A metal drone case shuts in its 2.4 GHz antenna. This panel fills a gap in each long side: it must pass radio and let air into the bay. Two per craft, 40,000 a year.

Datum: centre of the outer face, X along the craft, Y up, mm. The seat is 1.2 deep and 33 x 11.7, with a rounded ear at each end, 8 high at its root, reaching X ±23.4 with a tip radius of 2.3. In the underside the seat turns inward as a step 33 long and 2 deep from the outer face, corners R1.9, 1.85 high. Above Y 3.75 a lid edge runs 1.25 behind the outer face. Between X -14.9 and 14.9 the wall behind the seat is open to the bay.

Behind one panel the antenna, 20 x 3 x 0.2, centred at Y -2.75, must stand 2 behind the outer face. Behind each panel a foam cushion of the battery, 16 x 4.4, centred at Y 1.45 and within 2.7 of the middle, ends 1.4 behind the outer face and needs support.

Black polycarbonate passes radio and survives knocks at an edge that hands grip. At 40,000 a year it is injection moulded, with the vents formed by pins in the core.

The plate is 1.2 mm thick, flush with the case, with 0.08 mm of play round its outline for bonding. The ears add glue area and locate it lengthwise. A lip 1.2 mm high turns under the case, so the panel also closes the gap in the underside.

Forty-five vents of 0.9 mm, in a 9 x 5 grid, add up to 45 x 0.64 = 29 mm². The battery's cushion stands only 0.2 mm behind fifteen of them, so the bay breathes mainly through the other thirty, 30 x 0.64 = 19 mm². Two ribs, 0.8 mm high at X ±7.5, hold the antenna 2 mm behind the outer face. Eight bars, 0.3 mm high, run between the vent columns. Those behind the battery's cushion press 0.1 mm into it and keep it off the holes. One shape serves both sides, so both get the ribs though only one carries an antenna.

The part in FreeCAD (millimetres):

```python
"""Side insert. Outer face on Z = 0, inside toward -Z; the lip lies along -Y."""

import math
import FreeCAD as App
import Part
from FreeCAD import Vector

RIM_Z = 11.7
AXIS_Z = RIM_Z / 2
INSERT_L, INSERT_T, INSERT_PLAY = 33, 1.2, 0.08
EAR_ROOT, EAR_R, EAR_TIP = 8, 2.3, 23.4
LIP_W, LIP_R = 2, 1.9
VENT_D, VENT_GRID = 0.9, (3, 1.75, 9, 5)
EAR_Z = AXIS_Z - EAR_ROOT / 2
RIB_X, RIB = 7.5, (1.2, 3.6, 0.8)  # ribs that carry the antenna
BAR = (1.5, 4.7, 0.3)  # bars between the vents that take the pack's end cushion
HALF_TURNS = [0, 180]


def polar(r, angle):
    return r * math.cos(math.radians(angle)), r * math.sin(math.radians(angle))


def insert_outline(play=0):
    """A side insert seen from outside, about its own centre."""
    side, top = INSERT_L / 2 - play, RIM_Z / 2
    root, (dx, dy) = (INSERT_L / 2, EAR_ROOT / 2 - play), polar(EAR_R - play, 60)

    # The ear's flank leaves the tip's arc at a tangent and ends at the root
    start, end = Vector(EAR_TIP - EAR_R + dx, dy, 0), Vector(root[0], root[1], 0)
    inward = Vector(-dx, -dy, 0).normalize()
    chord = end - start
    radius = chord.dot(chord) / (2 * chord.dot(inward))
    centre = start + inward * radius
    mid = centre + ((start + end) * 0.5 - centre).normalize() * radius

    low_start, low_mid, low_end = [Vector(v.x, -v.y, 0) for v in (start, mid, end)]
    lower = Part.makePolygon([Vector(side, -top, 0), Vector(side, -root[1], 0), low_end])
    upper = Part.makePolygon([end, Vector(side, root[1], 0), Vector(side, top, 0), Vector(-side, top, 0)])
    half = lower.Edges + [
        Part.Arc(low_end, low_mid, low_start).toShape(),
        Part.Arc(low_start, Vector(EAR_TIP - play, 0, 0), start).toShape(),
        Part.Arc(start, mid, end).toShape(),
    ] + upper.Edges
    edges = [e.rotated(Vector(0, 0, 0), Vector(0, 0, 1), a) for a in HALF_TURNS for e in half]
    return Part.Face(Part.Wire(edges))


def lip_outline(play=0):
    """The insert's lip in the underside, about the middle of the case's edge."""
    x, z, r = INSERT_L / 2 - play, play - LIP_W, LIP_R - play
    d = r - polar(r, 45)[0]

    def at(px, pz):
        return Vector(px, -AXIS_Z, pz)

    return Part.Face(Part.Wire([
        Part.LineSegment(at(x, 0), at(-x, 0)).toShape(),
        Part.LineSegment(at(-x, 0), at(-x, z + r)).toShape(),
        Part.Arc(at(-x, z + r), at(-x + d, z + d), at(-x + r, z)).toShape(),
        Part.LineSegment(at(-x + r, z), at(x - r, z)).toShape(),
        Part.Arc(at(x - r, z), at(x - d, z + d), at(x, z + r)).toShape(),
        Part.LineSegment(at(x, z + r), at(x, 0)).toShape(),
    ]))


outline, lip, shelf = insert_outline(INSERT_PLAY), lip_outline(INSERT_PLAY), INSERT_T + RIB[1] - AXIS_Z
plate = outline.extrude(Vector(0, 0, -INSERT_T))

# Below the ears, the plate's corners follow the lip
depth = EAR_Z + INSERT_PLAY
corners = Part.makeBox(INSERT_L, depth, LIP_W, Vector(-INSERT_L / 2, -AXIS_Z, -LIP_W))
corners = corners.cut(lip.extrude(Vector(0, depth, 0)))
plate = plate.cut(corners).removeSplitter()

parts = [lip.extrude(Vector(0, INSERT_T, 0))]
for x in (-RIB_X, RIB_X):
    parts.append(Part.makeBox(*RIB, Vector(x - RIB[0] / 2, shelf - RIB[1], -INSERT_T - RIB[2])))
for i in range(VENT_GRID[2] - 1):
    x = (i - (VENT_GRID[2] - 2) / 2) * VENT_GRID[0]
    parts.append(Part.makeBox(*BAR, Vector(x - BAR[0] / 2, shelf, -INSERT_T - BAR[2])))
body = plate.multiFuse(parts).removeSplitter()

vents = []
for i in range(VENT_GRID[2]):
    for j in range(VENT_GRID[3]):
        x = (i - (VENT_GRID[2] - 1) / 2) * VENT_GRID[0]
        y = (j - (VENT_GRID[3] - 1) / 2) * VENT_GRID[1]
        vents.append(Part.makeCylinder(VENT_D / 2, 2 * INSERT_T, Vector(x, y, -2 * INSERT_T)))

result = body.cut(Part.makeCompound(vents)).removeSplitter()
Part.show(result)
```
